If a hose tears, the cylinder of a tree grapple must stay locked. This block carries the check valve that does it, on the right-hand barrel; we need 40 a year.

z runs along the barrel from its upper pin, x outward from the barrel's axis, y across. The barrel is 90 mm across; a weld closes its end at z = 32. Its 5 mm oil hole is at y = 6, z = 72. A 10 mm steel tube to the rod end runs parallel to the barrel, 60 mm from its axis, 20 degrees toward -y, and arrives from the rod's side.

Two hoses with 9/16-18 O-ring studs come from the upper pin's side. The valve is an M20 × 1.5 cartridge that enters from -y. Its cavity has chambers of 18.5, 17, 15.5 and 14 mm, ending 21, 35.5, 49.5 and 68 mm deep: opening hose, rod end, piston end, closing hose. Pressure: 210 bar.

The cartridge's four chambers lie in a row, so I lay the cavity across the barrel and let each oil way meet its chamber by a straight drilling. The hose ports at y = ±22 run straight into the first and last chambers. A hole at y = 6 leads from the third into the barrel. One leaning 25 degrees joins the tube's socket to the second. No drilling needs a plug.

The block is milled from S355, because it is welded to the barrel: 46 mm thick before the barrel's curve is cut into it, 80 mm wide and 64 mm high. The width leaves 12 mm behind the 68 mm cavity. It starts at z = 44, 12 mm clear of the barrel's end weld.

Bevels of 5 mm on the back corners give the torch room at the seams. Cones of 20 degrees between the chambers ease the cartridge's seals in. The tube sits in a socket 5 mm deep, for brazing.

CAD program (FreeCAD, mm):

```python
"""Right valve block."""

import math
import FreeCAD as App
import Part
from FreeCAD import Vector

BARREL_D = 90
BARREL_Z = (32, 290)
BLOCK_X, BLOCK_W, BLOCK_Z = (36, 82), 80, (44, 108)
BLOCK_EDGE, BLOCK_BEVEL = 1.5, 5  # chamfers round the outer face, and along the seams to the barrel
OIL_PORT = 14.29
OIL_PORT_DEPTH = 15.5
OIL_SEAT, VALVE_SEAT = (15.7, 12, 2.5), (21.8, 15, 2.4)  # mouth, angle and depth of the O-ring housings (SAE J1926-1, ISO 6149-1)
PORT_X, PORT_Y = 65, 22
OIL_WAY = 5
VALVE_AT, VALVE_THREAD, VALVE_PITCH, VALVE_THREAD_L = (61, 72), 20, 1.5, 13  # check valve's cavity
VALVE_STEPS = ((18.5, 21), (17, 35.5), (15.5, 49.5), (14, 68))  # diameter and depth of its chambers: opening hose, rod end, piston, shutting hose
VALVE_LEAD_IN = 20
PISTON_WAY_Y, ROD_WAY_LEAN = -6, 25  # the oil ways from the cavity to the two ends of the cylinder
TUBE_D = 10
TUBE_R = 60
TUBE_TURN = 20
TUBE_SOCKET = 5
TUBE_PLAY = 0.1


def polar(r, degrees):
    return r * math.cos(math.radians(degrees)), r * math.sin(math.radians(degrees))


def place(origin, z):
    return App.Placement(origin, App.Rotation(Vector(0, 0, 1), z))


def seal_seat(thread, mouth, angle, depth):
    """An O-ring's housing at the mouth of a thread: a slim cone, then 45 degrees."""
    r = mouth / 2 - depth * math.tan(math.radians(angle))
    return [(mouth / 2, 0), (r, -depth), (thread / 2, thread / 2 - r - depth)]


def port_profile():
    return [(0, 0), *seal_seat(OIL_PORT, *OIL_SEAT), (OIL_PORT / 2, -OIL_PORT_DEPTH), (0, -OIL_PORT_DEPTH)]


def lead_ins():
    """The cone from each chamber of the cavity to the next, which eases the cartridge's seals in."""
    slope = math.tan(math.radians(VALVE_LEAD_IN))
    return [[(wide / 2, -depth), (narrow / 2, -depth - (wide - narrow) / 2 / slope)] for (wide, depth), (narrow, _) in zip(VALVE_STEPS, VALVE_STEPS[1:])]


def cavity_profile():
    (first, _), *_, (last, depth) = VALVE_STEPS
    tapped = -VALVE_THREAD_L - VALVE_PITCH
    return [(0, 0), *seal_seat(VALVE_THREAD, *VALVE_SEAT), (VALVE_THREAD / 2, tapped), (first / 2, tapped),
            *[point for cone in lead_ins() for point in cone], (last / 2, -depth), (0, -depth)]


ROD_WAY = Vector(*polar(TUBE_R, TUBE_TURN), BLOCK_Z[1] - TUBE_SOCKET / 2), Vector(0, *polar(-1, 90 - ROD_WAY_LEAN))  # from the middle of the tube's socket
ROD_WAY_L = 33


def make_left_valve_block():
    """Both hoses pass the check valve: the one at -y to the piston, the other to the tube and the rod end."""
    block = Part.makeBox(BLOCK_X[1] - BLOCK_X[0], BLOCK_W, BLOCK_Z[1] - BLOCK_Z[0], Vector(BLOCK_X[0], -BLOCK_W / 2, BLOCK_Z[0]))
    outer = [e for e in block.Edges if abs(e.CenterOfMass.x - BLOCK_X[1]) < 0.01]
    block = block.makeChamfer(BLOCK_EDGE, outer)
    seams = [e for e in block.Edges
             if abs(e.CenterOfMass.x - BLOCK_X[0]) < 0.01 and abs(abs(e.CenterOfMass.y) - BLOCK_W / 2) < 0.01]
    block = block.makeChamfer(BLOCK_BEVEL, seams)

    # the barrel's seam line is turned away from the block
    cuts = [Part.makeCylinder(BARREL_D / 2, BARREL_Z[1]).rotated(Vector(0, 0, 0), Vector(0, 0, 1), 180)]
    for s in (-1, 1):
        port = Vector(PORT_X, s * PORT_Y, BLOCK_Z[0])
        cuts.append(revolved(port_profile(), place(port, Vector(0, 0, -1))))
        cuts.append(Part.makeCylinder(OIL_WAY / 2, VALVE_AT[1] - BLOCK_Z[0], port))
    cuts.append(revolved(cavity_profile(), place(Vector(VALVE_AT[0], BLOCK_W / 2, VALVE_AT[1]), Vector(0, 1, 0))))
    cuts.append(Part.makeCylinder(OIL_WAY / 2, VALVE_AT[0] - BLOCK_X[0], Vector(BLOCK_X[0], PISTON_WAY_Y, VALVE_AT[1]), Vector(1, 0, 0)))
    cuts.append(Part.makeCylinder((TUBE_D + TUBE_PLAY) / 2, TUBE_SOCKET, Vector(*polar(TUBE_R, TUBE_TURN), BLOCK_Z[1] - TUBE_SOCKET)))
    cuts.append(Part.makeCylinder(OIL_WAY / 2, ROD_WAY_L, *ROD_WAY))
    for tool in cuts:
        block = block.cut(tool)
    return block


def revolved(profile, placement):
    """A round piece from half its section, through (radius, z)."""
    points = [Vector(r, 0, z) for r, z in profile]
    face = Part.Face(Part.makePolygon(points + points[:1]))
    part = face.revolve(Vector(0, 0, 0), Vector(0, 0, 1), 360)
    part.Placement = placement
    return part


left = make_left_valve_block()

result = left.mirror(Vector(0, 0, 0), Vector(0, 1, 0))
Part.show(result)
```
